- Drives the outermost of three concentric shafts in a robot's forearm, and supports the next shaft's gear inside itself.
- Datum: the rear face of the forearm's 60 x 85 x 13 bearing, which carries this part. Forward is positive.
- Pinion: module 2, 50 teeth, 20°, face from −74 to −60 mm, axis 136 mm away. It gives 28.6 N m peak at up to 2,900 rpm.
- Outer shaft: Ø45.01 from −53 mm to a Ø46 shoulder at 24 mm, with a 14 mm wide low key, 28 mm long, centred at −28 mm.
- A Ø60 lip seal runs on this part from 14 to 22 mm.
- The inner gear's hub needs a 45 x 58 x 7 bearing from −74 to −67 mm and a 45 x 55 x 7 seal from −66 to −59 mm.
- Thin bearings: fits must not use up their clearance.
- Grease bath; 300 a year.

The gear needs 136 − 50 = 86 teeth. Its teeth are 14 mm wide, like the pinion's face. Peak tooth force is 28.6 / 0.05 = 572 N, and nominal flank pressure about 380 MPa. Pitch speed reaches 15 m/s, so I use carburised 16MnCr5: turned, hobbed and hardened, with the seats ground afterwards so that they run true to the teeth.

One long hub joins everything. A Ø68 neck spans the 60 mm from the teeth to the forearm bearing and gives its inner ring a shoulder. The bearing seat is 60.004 mm, a very light press. The seal track beyond is ground to 59.9, so the bearing slides over it freely.

Recesses in the toothed end hold the inner bearing, at 57.996 mm, and its seal. Outer rings of this size may be up to 0.013 mm under Ø58, and some would be loose there, so the recess is ground to suit its bearing, which is set with retaining compound against creep. The bore then drops to Ø45 for the shaft. The low key lets the keyway stop 24.8 mm from the axis, which leaves 4.2 mm of metal between its corners and the bearing seat.

The front edge of the Ø45 bore is broken by only 0.2 mm. The 0.5 mm of the other edges would take away the whole face that the shaft's 0.5 mm high shoulder should meet; 0.2 mm leaves a face 0.3 mm wide. The shaft's designer is asked to keep the radius in the corner of that shoulder to 0.2 mm at most, so that the hub seats.

The model, in FreeCAD:

```python
"""Roll gear. z runs forward along its axis; the brief's datum, the bearing's rear face, is at z = 285."""

import FreeCAD as App
import Part
from FreeCAD import Vector
import math


def polar(radius, degrees, z=0):
    return Vector(radius * math.cos(math.radians(degrees)), radius * math.sin(math.radians(degrees)), z)


def keyway(key, shaft):
    """The keyway's width, and its floor from the axis."""
    width, height, length, sunk, room = key
    return width, shaft / 2 + room


THIN_FIT = 0.004
TRACK = 0.1
EDGE = 0.5
BORE_EDGE = 0.2  # at the front of the bore, where the hub meets the shaft's low shoulder
ROLL_KEY = (14, 6, 28, 4, 2.3)  # width, height, length, sunk in the shaft, room in the hub
ROLL_WHEEL = (
    # blank: start, then (diameter, end) of each step outside and inside
    (211, [(176, 225), (68, 285), (60 + THIN_FIT, 298), (60 - TRACK, 309)], [(58 - THIN_FIT, 218), (55, 226), (52, 232), (45, 309)]),
    (2, 86),  # teeth: module, count
    keyway(ROLL_KEY, 45),
)
BACKLASH = 0.08  # on each gear, with room for the quench


def stepped(start, steps):
    points = []
    for d, end in steps:
        points += [Vector(d / 2, 0, start), Vector(d / 2, 0, end)]
        start = end
    return points


def section(blank):
    """The half section of a turned piece, anticlockwise, with its outer corners broken."""
    start, outside, inside = blank
    corners, points = stepped(start, outside) + stepped(start, inside)[::-1], []
    for k, here in enumerate(corners):
        a, b = corners[k - 1] - here, corners[(k + 1) % len(corners)] - here
        broken = a.cross(b).y > 0 and min(a.Length, b.Length) > 2 * EDGE
        size = BORE_EDGE if k == 2 * len(outside) else EDGE  # the first corner inside is the front of the bore
        points += [here + way.normalize() * size for way in (a, b)] if broken else [here]
    return Part.Face(Part.makePolygon(points + points[:1]))


def flank(module, count, radius):
    """Half the angle of an involute tooth at that radius, in degrees."""
    base, involute = module * count / 2 * math.cos(math.radians(20)), lambda a: math.tan(a) - a
    return math.degrees((math.pi * module / 2 - BACKLASH) / (module * count) + involute(math.radians(20)) - involute(math.acos(min(base / radius, 1))))


def toothed(teeth, z):
    """The section of a spur gear, with a tooth on +x."""
    m, count = teeth
    root, tip = m * (count / 2 - 1.25), m * (count / 2 + 1.1)
    rim = []
    for turn in (360 * k / count for k in range(count)):
        rising, falling = ([polar(r, turn + side * flank(m, count, r), z) for r in (root, (root + tip) / 2, tip)] for side in (-1, 1))
        rim += [
            Part.Arc(*rising).toShape(),
            Part.LineSegment(rising[2], falling[2]).toShape(),
            Part.Arc(*falling[::-1]).toShape(),
            Part.LineSegment(falling[0], polar(root, turn + 360 / count - flank(m, count, root), z)).toShape(),
        ]
    return Part.Face(Part.Wire(rim))


blank, teeth, (width, floor) = ROLL_WHEEL

start, end = blank[0], blank[1][-1][1]
wheel = section(blank).revolve(Vector(0, 0, 0), Vector(0, 0, 1), 360)
# turn the seam into a gap between the teeth, where it splits no tooth
wheel.rotate(Vector(0, 0, 0), Vector(0, 0, 1), 180 / teeth[1])
wheel = wheel.common(toothed(teeth, start - 1).extrude(Vector(0, 0, end - start + 2)))
wheel = wheel.cut(Part.makeBox(floor, width, end - start, Vector(0, -width / 2, start)))

result = wheel
Part.show(result)
```
